- Turns a small boat's rudder stock, pulled and pushed by a rod from a servo.
- Datum: the stock's axis, on top of a thrust washer 22 mm across; the tiller points to port when the rudder is straight.
- The stock is 10 mm across, ends at z = 10, and has a flat 1 mm deep on its forward side, centred at z = 4.
- The rod's eye turns on an M3 shoulder screw with 5 mm of thread, 30 mm from the axis, and rests at z = 8.
- The servo swings the tiller 36° each way. Two fixed pins, 10 mm across, stand 30 mm from the axis at 57.5° to either side. They must catch the tiller just beyond that swing.
- At servo stall the rod pulls with 156 N amidships and 220 N at the ends.
- Salt, damp air. 20 a year.

Rod and washer fix the height at 8 mm, so the tiller is one flat plate of that thickness: a 22 mm hub, as wide as the washer, and an arm.

The pins fix the arm's width. At 38° its centre line passes 30 x sin 19.5° = 10 mm from a pin's middle. Less the pin's radius, that leaves 5 mm, so the arm is 10 mm wide. At 36° it still clears the pin by about 1 mm.

At stall the arm bends most beside the hub: 220 x cos 36° x 19 mm = 3.4 N m, or 25 MPa. Aluminium 6061-T6 carries that easily. The corners between arm and hub are rounded to 4.5 mm.

An M4 set screw bears on the stock's flat, which also sets the angle, and the tiller comes off the stock with one key. Outline, reamed bore and M3 thread are milled in one set-up, so their distance holds.

CAD program (CadQuery, mm):

```python
"""Tiller."""

import cadquery as cq

STOCK_D = 10
TILLER = 30
TILLER_T = 8
TILLER_HUB_D = 22
TILLER_WIDE = 10


def tiller_blank():
    arm = (
        cq.Workplane("XY")
        .center(0, TILLER / 2)
        .slot2D(TILLER + TILLER_WIDE, TILLER_WIDE, 90)
        .extrude(TILLER_T)
    )
    return (
        cq.Workplane("XY")
        .circle(TILLER_HUB_D / 2)
        .extrude(TILLER_T)
        .union(arm)
        .edges("|Z")
        .edges(
            cq.selectors.BoxSelector(
                (-TILLER_WIDE, 1, 0), (TILLER_WIDE, TILLER_HUB_D / 2, TILLER_T)
            )
        )
        .fillet(4.5)
    )


tiller = (
    tiller_blank()
    .faces(">Z")
    .workplane(origin=(0, 0, 0))
    .hole(STOCK_D)
    .pushPoints([(0, TILLER)])
    .hole(3)  # M3
    .cut(
        cq.Workplane("YZ", origin=(0, 0, TILLER_T / 2))
        .circle(2)
        .extrude(TILLER_HUB_D)
    )  # M4
)

result = tiller
```
